The generator on a hybrid mower is driven from the engine by one V-belt of section A. We need its pulley, 300 a year.

Speed first: the engine's pulley has a datum diameter of 100 mm and turns at 3,600 rpm, and the generator must turn equally fast. It takes about 8 N m.

Datum is the shoulder on the generator's shaft. The shaft is 25 mm in diameter and 35 mm long, with a key 8 × 7 × 32 mm and an M10 end screw with a 33 mm washer. The belt's centre plane must lie 9 mm from the shoulder, because further along its run the belt passes the face of another pulley, 19 mm from that same plane of the shoulder. Dust and heat under a belt guard; no lubrication.

Equal speed means an equal datum diameter, 100 mm, and so 107 mm over the rim. For section A at that size the groove has an angle of 34 degrees. With its middle 9 mm from the shoulder, the belt's edge clears the other pulley by 3.4 mm.

The rim needs only 22 mm of width, but the key is 32 mm long. Rather than make the whole pulley that wide, I carry on with a boss of 46 mm to a length of 36 mm. That takes 0.7 kg off the generator's shaft, though it saves no bar, leaves 7 mm over the keyway and lets the washer clamp the pulley, not the shaft.

Cast iron wears well against a dry belt, and at 20 m/s the rim is far from its limit. For 300 a year no casting pattern pays, so it is turned from continuous-cast bar. Rim and bore are cut in one chucking, which keeps the groove true. The keyway is broached and the whole phosphated.

The model, in CadQuery:

```python
"""Generator pulley."""

from math import radians, tan
import cadquery as cq

SIDES = (-1, 1)
SHAFT_D = 25
KEY_W = 8
KEYWAY_TO = 15.8
EDGE = 0.5
PULLEY_R = 50
PULLEY_BOSS = 46
GROOVE_STEP = 19
GROOVE_EDGE = 11
GROOVE_OVER = 3.5
GROOVE_FLANK = 17
A_EDGE = 9
A_HALF = 5.5
A_UNDER = 8.7
A_GROOVE = (A_EDGE, A_HALF, A_UNDER)
GENERATOR_GROOVES = [A_GROOVE]
GENERATOR_PULLEY_L = 36


def turned(profile):
    """A half section of (radius, z) turned about z."""
    return cq.Workplane("XZ").polyline(profile).close().revolve(360, (0, 0), (0, 1))


def keyway(z0, z1):
    return cq.Workplane("XY", origin=(0, 0, z0)).box(KEYWAY_TO, KEY_W, z1 - z0, centered=(False, True, False))


def barrel(d, length):
    return [(d / 2 - EDGE, 0), (d / 2, EDGE), (d / 2, length - EDGE), (d / 2 - EDGE, length)]


def groove_half(half, height):
    """Half the groove's width at this height over its datum line."""
    return half + height * tan(radians(GROOVE_FLANK))


def pulley_rim(r, grooves):
    top, width = r + GROOVE_OVER, 2 * GROOVE_EDGE + (len(grooves) - 1) * GROOVE_STEP
    vees = [(r + h, middle + s * groove_half(half, h)) for middle, half, under in grooves for s in SIDES for h in (GROOVE_OVER, -under)[::-s]]
    return [(top - EDGE, 0), (top, EDGE), *vees, (top, width - EDGE), (top - EDGE, width)]


outside = pulley_rim(PULLEY_R, GENERATOR_GROOVES) + [(PULLEY_BOSS / 2, 2 * GROOVE_EDGE), *barrel(PULLEY_BOSS, GENERATOR_PULLEY_L)[2:]]
length = GENERATOR_PULLEY_L

r = SHAFT_D / 2
result = turned([(r, EDGE), (r + EDGE, 0), *outside, (r + EDGE, length), (r, length - EDGE)]).cut(keyway(0, length))
```
